On the front face of a stepper motor's stator, one piece must keep eight coils off the steel and in shape while a needle winds them under tension. Taking that face and the motor's axis as datum, the poles are 6.6 mm wide and 45° apart, and the slots between them run from 20.3 to 24.85 mm (square to each pole) and hold loose film liners 0.19 mm thick that must not slide out; each coil has six layers of 0.84 mm wire, four turns wide at the most, which takes 4.03 mm radially and builds up 5.1 mm. The end cap leaves 6.65 mm of height between a hub of 18.25 mm radius and an octagonal wall at least 25.87 mm from the axis, the motor runs warm, and 20,000 are needed a year.

Wire tension pulls inward on thin walls beside a warm winding, so the piece is moulded in glass-filled nylon, PA6-GF30. One ring joins all eight poles, so it goes on in a single push.

A crown 0.9 mm high covers each pole's end, with edges rounded 0.6 mm to spare the enamel. It stands out 0.25 mm past the pole on both sides. That covers the 0.19 mm liner, traps it, and holds the wire off its edge.

Guards at 18.5 mm from the axis hold the coils back from the bore and clear the cap's hub by 0.25 mm. They are 6.25 mm high. The crown and 5.1 mm of wire come to 6.0 mm, so the top layer stays behind them, and 0.4 mm remains to the cap.

Eight keys reach 3 mm into the slots between the coils and locate the ring against the liners with 0.08 mm of play. The upright walls lean 0.5° for release.

The model, in build123d:

```python
"""Slot insulator."""

from math import cos, pi, radians, sin, tan
from build123d import *

POLES = 8
POLE_W = 6.6
YOKE = 24.85
LINER_T = 0.19
SLOT_GAP = 0.25  # the insulators reach this far over the slots, to trap the liners and carry the wire
CROWN_T, CROWN_R, KEY_IN, KEY_Y, KEY_L, KEY_PLAY = 0.9, 0.6, 23.6, 8.8, 3, 0.08
GUARD_IN, GUARD_T, GUARD_W, GUARD_H, GUARD_OUT = 18.5, 1.1, 11.2, 6.25, 25.7


def turned(point, degrees):
    """A point (x, y, ...) turned about the origin."""
    x, y, *rest = point
    a = radians(degrees)
    return (x * cos(a) - y * sin(a), x * sin(a) + y * cos(a), *rest)


def both_sides(half):
    """An outline that is symmetric about its second axis, from its right half going up."""
    return half + [(-x, *rest) for x, *rest in reversed(half)]


def outline(corners):
    """A face through corners (x, y), or (x, y, radius) where they are rounded."""
    with BuildSketch() as sketch:
        Polygon(*[c[:2] for c in corners], align=None)
        for radius in sorted({c[2] for c in corners if len(c) > 2}):
            spots = [Vector(c[:2]) for c in corners if c[2:] == (radius,)]
            fillet([v for v in sketch.vertices() if any((Vector(v) - s).length < 1e-4 for s in spots)], radius)
    face = sketch.face()
    return face if face.normal_at().Z > 0 else -face


def drafted(face, start, end, draft):
    """A prism from the height start to end that narrows by the draft angle."""
    prism = Solid.extrude(Pos(0, 0, start) * face, (0, 0, end - start))
    walls = [f for f in prism.faces() if abs(f.normal_at().Z) < 0.5]
    return prism.draft(walls, Plane((0, 0, start), z_dir=(0, 0, end - start)), draft)


def box_corners(size, at=(0, 0), radius=None):
    rounding = (radius,) if radius else ()
    return [(at[0] + a * size[0] / 2, at[1] + b * size[1] / 2, *rounding) for a, b in ((1, -1), (1, 1), (-1, 1), (-1, -1))]


def octagon(apothem, radius):
    return [turned((apothem, apothem * tan(pi / POLES), radius), k * 360 / POLES) for k in range(POLES)]


def across_slot(half):
    """An outline in the slot beside pole 0, from the half that lies next to that pole."""
    return half + [turned((x, -y, *rest), 360 / POLES) for x, y, *rest in reversed(half) if abs(y - x * tan(pi / POLES)) > 1e-6]


height = GUARD_H

side, yoke = POLE_W / 2 + SLOT_GAP, YOKE - SLOT_GAP
key, lug = (outline(across_slot([(KEY_IN, KEY_Y), (x, KEY_Y), (x, x * tan(pi / POLES), 1.1)])) for x in (YOKE - LINER_T - KEY_PLAY, GUARD_OUT - 0.5))
guard = drafted(outline(box_corners((GUARD_T, GUARD_W), (GUARD_IN + GUARD_T / 2, 0))), 0, height, 0.5)
section = Plane.YZ.offset(GUARD_IN + GUARD_T / 2) * outline(both_sides([(side, 0), (side, CROWN_T, CROWN_R)]))
crown = Solid.extrude(section, (YOKE - GUARD_IN - GUARD_T / 2, 0, 0))
with BuildPart() as part:
    add(drafted(outline(octagon(GUARD_OUT, 1.5)), 0, height, 0.5))
    add(drafted(outline([c[:2] for c in octagon(yoke + height * tan(radians(0.5)), 0)]), height, 0, 0.5), mode=Mode.SUBTRACT)
    with PolarLocations(0, POLES):
        add([crown, guard, drafted(lug, 0, KEY_L / 2, 1), drafted(key, 0, -KEY_L, 1)])

result = part.part
```
